A robot's forearm has a belt pocket in its left side, which this part closes. The pocket is kept under clean air so that solvent vapour stays out: 11 mbar normally, 150 mbar if the supply fails.

Datum: wrist axis on the rim's face; x to the rear, z up, mm. The forearm's outline has corners (radius) at −50, −59 (48); 228, −8 (160); 300, −38 (30); 340, −38 (18); 340, 95 (28); 226, 95 (120); −50, 40 (48). The rim is 8.4 wide. M4 threads: −46, 0; −8, −45; 66, −33; 144, −19; 222, −9; 300, −33; 335, −14; 335, 58; 296, 90.5; 219, 89; 140, 73; 64, 58; −12, 43.

Pulleys of 61 mm at 0, 0 and 22 mm at 299.4, 52 stand 5.5 proud of the rim. Paint mist settles on it. 200 a year.

The pulleys stand proud, so a flat sheet won't do; the cover must be a shallow dish with a flat lip. In A356, sand cast, the dish and lip come in one piece from a simple pattern, and only the lip is milled. A press tool for this outline would not pay at 200 a year.

- **Lip.** 4 mm thick, following the forearm's outline, with 4.5 mm holes for the thirteen screws. Sealant goes under it. On the bare lip, the 7.6 mm button head at 222, −9 runs 0.15 mm into the dish's foot, and the two at x = 335 clear it by only 0.2 mm, which is less than a sand casting varies. So all thirteen holes have a spot face 10.5 mm across that leaves 3.5 mm of lip under the heads. At that width each one opens over the lip's edge and holds no paint, and where it cuts deepest into the dish's foot, 3 mm of wall is left.
- **Dish.** It rises to 11 mm and is 7 mm deep inside, which clears the pulleys by 1.5 mm. Its sloping sides and rounded edge let paint wipe off.
- **Pressure.** 150 mbar on about 420 cm² is 630 N, or 48 N on each screw. The 4 mm roof spans some 103 mm at its widest: 0.015 × 103² / (2 × 4²) = 5 MPa, far below what the alloy stands. The thickness is set by casting, not by load.

The model, in build123d:

```python
"""Left cover. The origin is the brief's datum and x runs to the rear, but here y is up (the brief's z) and z points out of the pocket."""

import math
from dataclasses import dataclass
from build123d import *

DOWN = (0, 0, -1)
LEFT = (0, -1, 0)
RIGHT = (0, 1, 0)
BACK = (1, 0, 0)


def on(x, y, z, way):
    """The plane through a point that looks one way. Its x is the global x, or the global y if it looks along x."""
    return Plane((x, y, z), x_dir=RIGHT if way[0] else BACK, z_dir=way)


DRAFT = math.tan(math.radians(1.5))
LEAD_IN, OVERRUN = 0.5, 1.5
REAMING = 0.2
PITCH = {3: 0.5, 4: 0.7, 5: 0.8, 6: 1, 8: 1.25, 10: 1.5, 12: 1.75, 16: 2}
CLEARANCE = {3: 3.4, 4: 4.5, 5: 5.5, 6: 6.6, 8: 9, 10: 11, 12: 13.5, 16: 18}
COUNTERBORE = {3: 6.5, 4: 8, 5: 10, 6: 11, 8: 15, 10: 18, 12: 20, 16: 30}
WASHERS = {8: (8.4, 18, 3), 10: (10.5, 20, 2)}  # bore, outside, thickness


def oblong(u0, u1, v0, v1, r, r_high=None):
    return [(u0, v0, r), (u1, v0, r), (u1, v1, r_high or r), (u0, v1, r_high or r)]


def corner_arcs(corners, inset=0):
    """Start, middle and end of the arc at each corner (u, v, radius) of an anticlockwise outline that is moved in by inset."""
    arcs = []
    for k, (u, v, r) in enumerate(corners):
        here = Vector(u, v)
        a = (Vector(corners[k - 1][:2]) - here).normalized()
        b = (Vector(corners[(k + 1) % len(corners)][:2]) - here).normalized()
        convex = 1 if a.cross(b).Z < 0 else -1
        half, middle = math.acos(a.dot(b)) / 2, (a + b).normalized()
        here += middle * (convex * inset / math.sin(half))
        r = max(r - convex * inset, 1) if r else 0
        arcs.append((here + a * (r / math.tan(half)), here + middle * (r / math.sin(half) - r), here + b * (r / math.tan(half))))
    return arcs


def outline(corners, inset=0):
    """The face inside an outline with rounded corners."""
    arcs, edges = corner_arcs(corners, inset), []
    for k, (start, middle, end) in enumerate(arcs):
        edges.append(Edge.make_line(arcs[k - 1][2], start))
        if start != end:
            edges.append(Edge.make_three_point_arc(start, middle, end))
    return Face(Wire(edges))


def drafted(plane, corners, up, down=0, edge=0, inset=0):
    """A cast block: the outline drawn up and down from its plane with draft, its far edges rounded."""
    heights = [-down, 0, up] if down else [0, up]
    block = Solid.make_loft([plane.offset(h) * outline(corners, inset + abs(h) * DRAFT).outer_wire() for h in heights], ruled=True)
    ends = block.faces().sort_by(Axis(plane.origin, plane.z_dir))
    return block.fillet(edge, ends[-1].edges() + (ends[0].edges() if down else [])) if edge else block


def prism(plane, corners, height, inset=0):
    return Solid.extrude(plane * outline(corners, inset), plane.z_dir * height)


def rod(plane, d, height):
    return Solid.make_cylinder(d / 2, height, plane)


def half_section(profile):
    """The sketch of a round piece, from corners (diameter, z) or (diameter, z, radius)."""
    return Plane.XZ * outline([(p[0] / 2, p[1], p[2] if len(p) > 2 else 0) for p in profile])


def spun(plane, profile):
    return plane * Solid.revolve(half_section(profile), 360, Axis.Z)


@dataclass
class Seat:
    """A round recess or face. Its floor lies on the plane; open_d is cast already; a fitting bore has its mouth at height fit."""

    plane: Plane
    d: float
    height: float
    open_d: float = 0
    fit: float = 0

    def cutter(self):
        wall = [(self.d, self.fit - LEAD_IN), (self.d + 2 * LEAD_IN + 0.2, self.fit + 0.1), (0, self.fit + 0.1)] if self.fit else [(self.d, self.height + OVERRUN), (0, self.height + OVERRUN)]
        return spun(self.plane, [(0, 0), (self.d, 0), *wall])


@dataclass
class Flat:
    """An oblong recess or face, its floor on the plane and centred on it. With fit, it is a slot whose width is H7."""

    plane: Plane
    length: float
    width: float
    height: float
    corner: float = 25
    fit: bool = False

    def cutter(self):
        return prism(self.plane, oblong(-self.length / 2, self.length / 2, -self.width / 2, self.width / 2, self.corner), self.height + OVERRUN)


@dataclass
class Undercut:
    """A round recess under the plane, which a disc cutter enters against the plane's x."""

    plane: Plane
    d: float
    height: float

    def cutter(self):
        return rod(self.plane.reverse(), self.d, self.height)


@dataclass
class Drill:
    """A hole that goes down from the plane; thread and reamed: how deep it is tapped or reamed."""

    plane: Plane
    d: float
    depth: float
    thread: float = 0
    pitch: float = 0
    flat: bool = False
    bored: bool = False
    reamed: float = 0

    @property
    def drill(self):
        return round(self.d - self.pitch + 0.01, 1) if self.thread else self.d - REAMING if self.reamed else self.d

    def cutter(self):
        full = self.thread or self.reamed
        sized = [(self.d, -full), (self.drill, -full)] if full else []
        point = 0 if self.flat else self.drill / 2 * math.tan(math.radians(20))
        return spun(self.plane, [(0, 0), (self.d, 0), *sized, (self.drill, -self.depth), (0, -self.depth - point)])


def tapped_hole(plane, d, thread, pitch=None):
    pitch = pitch or PITCH[d]
    return Drill(plane, d, thread + 2 * pitch, thread, pitch)


@dataclass
class Bolts:
    """A set of like screws. The plane is the face that they go into; their heads, or their washers, bear at grip above it."""

    d: int
    length: int
    plane: Plane
    spots: list
    grip: float
    kind: str = "Cap screw"
    washers: bool = False

    @property
    def head(self):
        return self.grip + (WASHERS[self.d][2] if self.washers else 0)

    def planes(self, height, seat=Plane.XY):
        """A plane on each screw's axis, in the frame of the piece that sits at seat."""
        return [Plane(seat.location.inverse() * self.plane.location * Pos(u, v, height)) for u, v in self.spots]

    def tapped(self, seat=Plane.XY, through=0):
        return [tapped_hole(p, self.d, math.ceil((through or self.length - self.head) + 2 * PITCH[self.d])) for p in self.planes(0, seat)]

    def clear(self, seat=Plane.XY, sunk=0):
        tops = self.planes(self.grip + sunk, seat)
        sinks = [Drill(p, WASHERS[self.d][1] + 1 if self.washers else COUNTERBORE[self.d], sunk, flat=True) for p in tops if sunk]
        return sinks + [Drill(p, CLEARANCE[self.d], self.grip + sunk + 0.5) for p in tops]

    def flat(self, seat):
        """The screws' places in a sheet that lies on seat."""
        return [(p.origin.X, p.origin.Y) for p in self.planes(0, seat)]


def cutters(features):
    return [feature.cutter() for feature in features]


FORK = [(-50, -59, 48), (228, -8, 160), (300, -38, 30), (340, -38, 18), (340, 95, 28), (226, 95, 120), (-50, 40, 48)]
FORK_OUT = 82
COVER_LIP, COVER_H = 4, 11
COVER_GRIP, COVER_SPOT_D = 3.5, 10.5  # the lip left under the screws' heads, and the spot faces that clear the dish's foot and open over the lip's edge


def cover_skin(corners):
    with BuildPart() as skin:
        add(drafted(Plane.XY.offset(-2), corners, COVER_LIP + 2, edge=1.5))
        loft([Plane.XY.offset(h) * outline(corners, inset) for h, inset in ((COVER_LIP, 9), (COVER_H, 12))], ruled=True)
        fillet(skin.faces().sort_by(Axis.Z)[-1].edges(), 3)
        loft([Plane.XY.offset(h) * outline(corners, inset) for h, inset in ((-2, 12), (COVER_H - 4, 15))], ruled=True, mode=Mode.SUBTRACT)
    return skin.part


BEND_SIDE, TWIST_SIDE = on(0, 0, 0, RIGHT), on(0, 0, 0, LEFT)
COVER_SPOTS = [(-46, 0), (-8, -45), (66, -33), (144, -19), (222, -9), (300, -33), (335, -14), (335, 58), (296, 90.5), (219, 89), (140, 73), (64, 58), (-12, 43)]
COVER_SEATS = [TWIST_SIDE.offset(FORK_OUT), BEND_SIDE.offset(FORK_OUT)]
COVER_SCREWS = [Bolts(4, 12, seat, [(u, side * v) for u, v in COVER_SPOTS], COVER_GRIP, "Button screw") for seat, side in zip(COVER_SEATS, (1, -1))]


def cover_cuts(side):
    return [Flat(on(145, 20 - 40 * side, 0, DOWN), 500, 180, 2), *(Drill(plane.reverse(), CLEARANCE[4], COVER_LIP + 1) for plane in COVER_SCREWS[side].planes(0, COVER_SEATS[side])),
            *(Seat(plane, COVER_SPOT_D, COVER_H) for plane in COVER_SCREWS[side].planes(COVER_GRIP, COVER_SEATS[side]))]


skin = cover_skin(FORK)
rooms = []
features = cover_cuts(0)

with BuildPart() as piece:
    add(skin)
    faces, seats, holes = (cutters(feature for feature in features if isinstance(feature, kind)) for kind in (Flat, Seat | Undercut, Drill))
    for cut in filter(None, (*rooms, *faces, seats, holes)):
        add(cut, mode=Mode.SUBTRACT)

result = piece.part
```
